Lifeguards and casualties grab a webbing band on an inflatable tube. A layer between band and tube has to spread that pull.

Angles run round the tube from its inner side over the top.

- Tube: 120 mm in diameter, glued cloth, with a 25 mm lapped seam that stands one ply proud from 168 degrees on.
- Band: 38 mm wide, sewn down at 10, 90 and 206 degrees.
- Worst pull at one foot: 1,170 N.
- At 289.5 degrees an M8 bolt passes the tube wall through a 12 mm hole, 7.5 mm to one side of the band's centreline; the side changes between port and starboard.
- Round that hole, an area of about 58 x 48 mm is clamped between an inner saddle, into which the bolt screws, and the hull.
- The hull's recess there is 110 mm wide and 1 mm deep.
- 300 a year, one part for both sides; sea water and sun.

A short patch under each foot would start to peel at its edge. This strip goes right round the tube instead, and both its ends butt in the hull's recess, where the clamp holds the middle half of their width.

It is the tube's own kind of coated fabric, 1 mm thick, so it glues well, flexes with the tube and fills the hull's recess. The width is 108 mm: the 38 mm band plus 35 mm on each side. Behind the foot at 10 degrees the strip runs on for 83 mm to its end, and these 9,000 mm² of glue take 1,170 N at 0.13 MPa, in shear.

The strip is cut straight and laid on. It climbs the tube's seam gently and drops off its outer edge in two tight bends, so it stays glued all the way.

The ends leave a 2 degree gap, about 2 mm. Each has a notch 27 mm long and 5 mm deep for the bolt's hole. With 12 mm notches, 7.5 mm off the middle, the strip would have to be turned end for end for the other side; the longer ones take the offset either way round.

The part in FreeCAD (millimetres):

```python
"""Band doubler."""

import math
import FreeCAD as App
import Part
from FreeCAD import Vector

TUBE_R = 60
FABRIC = 1  # Hypalon: a polyester weave coated with CSM and CR, 1,300 g/m2, that tears at 60 N a mm
QUARTER_L = 165
PANEL_LAP, LAP_FROM, JOGGLE_R = 25, 168, 30  # the long seam's glued lap begins so many degrees from the inner side, over the top
WEB_W = 38
BAND_ALONG = 90  # the band's middle; this and BAND_BOLT_AT are measured along the tube from the same point
WRAP_W, WRAP_GAP, WRAP_BEND = WEB_W + 2 * 35, 2, 2  # its ends butt in the hull's recess, where a saddle clamps them; the gap is in degrees
NOTCH_R = 3  # both ends are notched for the bolt, alike for port and starboard
BOND = 0.1  # glue line
BOLT_Y = 80
INSERT_D = 12
BAND_BOLT_AT = QUARTER_L / 2
sin = lambda degrees: math.sin(math.radians(degrees))
cos = lambda degrees: math.cos(math.radians(degrees))
INSIDE_R = TUBE_R - FABRIC
BOLT_IN = BOLT_Y - TUBE_R
BOLT_ANGLE = 270 + math.degrees(math.asin(BOLT_IN / TUBE_R))  # where the bolts pass the cloth


def polar(centre, radius, angle):
    return Vector(centre[0] + radius * cos(angle), centre[1] + radius * sin(angle), 0)


CLOTH_R, LAP_R, CLOTH_FLAT = TUBE_R - FABRIC / 2, TUBE_R + FABRIC / 2 + BOND, 1.5 * FABRIC  # middle of the cloth, and of its outer lap
JOGGLE_RISE = math.sqrt((LAP_R - JOGGLE_R) ** 2 + CLOTH_FLAT**2 - (CLOTH_R - JOGGLE_R) ** 2)
JOGGLE = math.degrees(math.atan(JOGGLE_RISE / (CLOTH_R - JOGGLE_R)) + math.atan(CLOTH_FLAT / (LAP_R - JOGGLE_R)))
LAP_SWEEP = math.degrees(PANEL_LAP / LAP_R)


def ribbon(start, heading, run, thickness, width):
    """A strip, width along z, whose middle follows run: rows of (straight, radius, degrees to the left)."""
    left, right, at = [polar(start, thickness / 2, heading + 90)], [polar(start, thickness / 2, heading - 90)], start
    left_edges, right_edges = [], []
    for straight, radius, turn in run:
        at, way = polar(at, straight, heading), math.copysign(90, turn)
        centre = polar(at, radius, heading + way)
        for edge, side, edges in ((left, 90, left_edges), (right, -90, right_edges)):
            reach = radius - thickness / 2 * side / way
            if straight:
                edge.append(polar(at, thickness / 2, heading + side))
                edges.append(Part.LineSegment(edge[-2], edge[-1]).toShape())
            if turn:
                edge.append(polar(centre, reach, heading - way + turn))
                edges.append(Part.Arc(edge[-2], polar(centre, reach, heading - way + turn / 2), edge[-1]).toShape())
        at, heading = polar(centre, radius, heading - way + turn), heading + turn
    first_end = Part.LineSegment(left[0], right[0]).toShape()
    last_end = Part.LineSegment(right[-1], left[-1]).toShape()
    face = Part.Face(Part.Wire(right_edges + [last_end] + left_edges[::-1] + [first_end]))
    face.translate(Vector(0, 0, -width / 2))
    return face.extrude(Vector(0, 0, width))


def band_doubler_shape():
    """Once round the tube from the hull's recess: up the long seam's joggle, over its lap, and down its outer edge by two tight bends."""
    low, high, start = CLOTH_R + FABRIC, LAP_R + FABRIC, BOLT_ANGLE + WRAP_GAP / 2
    first = (high - WRAP_BEND, CLOTH_FLAT)  # the centres of the two bends, from the tube's axis, with x toward where the first one's flat begins
    a, b, c = math.hypot(*first), math.hypot(low + WRAP_BEND, CLOTH_FLAT), math.hypot(2 * WRAP_BEND, CLOTH_FLAT)
    apart = math.degrees(math.atan2(CLOTH_FLAT, first[0]) + math.acos((a**2 + b**2 - c**2) / (2 * a * b)))
    second, sweep_angle = polar((0, 0), b, apart), apart + math.degrees(math.asin(CLOTH_FLAT / b))
    dive = math.degrees(math.atan2(second[1] - first[1], second[0] - first[0]) - math.atan2(CLOTH_FLAT, 2 * WRAP_BEND))
    over, before = LAP_SWEEP - math.degrees(CLOTH_FLAT / high), 360 + LAP_FROM - JOGGLE - start
    run = [(0, low, before), (JOGGLE_RISE, JOGGLE_R + FABRIC, JOGGLE), (CLOTH_FLAT, high, over), (CLOTH_FLAT, WRAP_BEND, dive),
           (CLOTH_FLAT, WRAP_BEND, sweep_angle - dive), (CLOTH_FLAT, low, 360 - WRAP_GAP - before - JOGGLE - over - sweep_angle)]
    return polar((0, 0), low, start), start + 90, run, FABRIC, WRAP_W


NOTCH_L = INSERT_D + 2 * (BAND_ALONG - BAND_BOLT_AT)

doubler = ribbon(*band_doubler_shape())
notch = Part.makeBox(3 * FABRIC, INSERT_D, NOTCH_L, Vector(INSIDE_R, -INSERT_D / 2, -NOTCH_L / 2))
notch = notch.makeFillet(NOTCH_R, [e for e in notch.Edges if e.BoundBox.XLength > 2 * FABRIC])
notch.rotate(Vector(0, 0, 0), Vector(0, 0, 1), BOLT_ANGLE)

result = doubler.cut(notch)
Part.show(result)
```
